Two of these carry a robot's optical head in front of its cabinet, one at each side. Taking the front face of a 25 mm square steel frame post as datum, the head's flat base plate lies on top, reaches 286 mm forward, and is held on each side by M5 screws from above at 42 and 262 mm; the cabinet's wall leaves an opening 34 mm wide and 35 mm high to pass. The head and its cover weigh about 15 kg, with their centre near the middle of the reach, field bumps triple that, and the laser's aim must not sag; the yearly need is 100.

Stiffness matters more than strength here. I use 25 × 25 × 2.5 mm square tube in S235, which matches the post's width for welding and passes the wall with room all round.

With bumps each tube carries 15 × 9.81 × 3 / 2 = 221 N at 143 mm. That is 32 N m on a section modulus of about 1,400 mm³ with the rounded corners, or about 23 MPa. At rest the tip sinks by roughly 0.05 mm.

The tube is sawn square to 286 mm, so it supports the plate to its front edge. A 2.5 mm wall is too thin for a lasting M5 thread, so two 7 mm holes in the top wall take blind rivet nuts. They are countersunk to 10 mm, which keeps the nuts' heads flush and the plate flat.

The part in build123d (millimetres):

```python
"""Cantilever. The origin is the middle of the tube; z runs forward and y up, so the post's front face is at z = -143."""

from build123d import *

SKIN = 2
RAIL_WALL = 3
TUBE, TUBE_WALL, TUBE_R = 25, 2.5, 4
BENCH_Y0 = -284
X, Y, Z = Vector(1, 0, 0), Vector(0, 1, 0), Vector(0, 0, 1)
RIVET_HOLE, RIVET_HEAD = 7, 10  # for a countersunk M5 rivet nut
ON_BASE = (Align.CENTER, Align.CENTER, Align.MIN)
CUT = Mode.SUBTRACT


def at(x, y, z, way=Z):
    """A place whose z points along way: the seat of a screw's head, a nut or a bush."""
    return Plane((x, y, z), Y if abs(way.X) > 0.9 else X, way).location


HOME = Location()
BENCH_Y = (-40, -260)


def rounds(d, z0, z1, places=(HOME,), mode=Mode.ADD):
    """A cylinder from z0 to z1 along each place's axis."""
    with Locations(*places), Locations((0, 0, min(z0, z1))):
        Cylinder(d / 2, abs(z1 - z0), align=ON_BASE, mode=mode)


def holes(d, places, depth=20, top=0):
    rounds(d, top, top - depth, places, CUT)


def rivet_seats(places):
    with Locations(*places):
        CounterSinkHole(RIVET_HOLE / 2, RIVET_HEAD / 2, 2 * RAIL_WALL, 90)


def outline(plane, points):
    """A closed sketch through (u, v) or (u, v, corner radius)."""
    with BuildSketch(plane, mode=Mode.PRIVATE) as sketch:
        corners = [p[:2] for p in points]
        turning = sum(a[0] * b[1] - a[1] * b[0] for a, b in zip(corners, corners[1:] + corners[:1]))
        Polygon(*(corners if turning > 0 else corners[::-1]), align=None)
        for u, v, radius in (p for p in points if len(p) == 3):
            fillet(sketch.vertices().sort_by_distance((u, v, 0))[0], radius)
    return sketch.sketch


def oblong(plane, u0, u1, v0, v1, radius):
    return outline(plane, [(u0, v0, radius), (u1, v0, radius), (u1, v1, radius), (u0, v1, radius)])


def level(z):
    return Plane.XY.offset(z)


def box_tube(w, h, wall, length):
    extrude(oblong(level(-length / 2), -w / 2, w / 2, -h / 2, h / 2, TUBE_R), length)
    extrude(oblong(level(-length / 2), wall - w / 2, w / 2 - wall, wall - h / 2, h / 2 - wall, TUBE_R - wall), length, mode=CUT)


CANTILEVER = SKIN - BENCH_Y0
length = CANTILEVER
seats = [SKIN - CANTILEVER / 2 - y for y in BENCH_Y]

with BuildPart() as tube:
    box_tube(TUBE, TUBE, TUBE_WALL, length)
    if seats:
        rivet_seats([at(0, TUBE / 2, z, Y) for z in seats])
    else:
        holes(3.3, [at(0, TUBE / 2, 0, Y)], 2 * TUBE_WALL)

result = tube.part
```
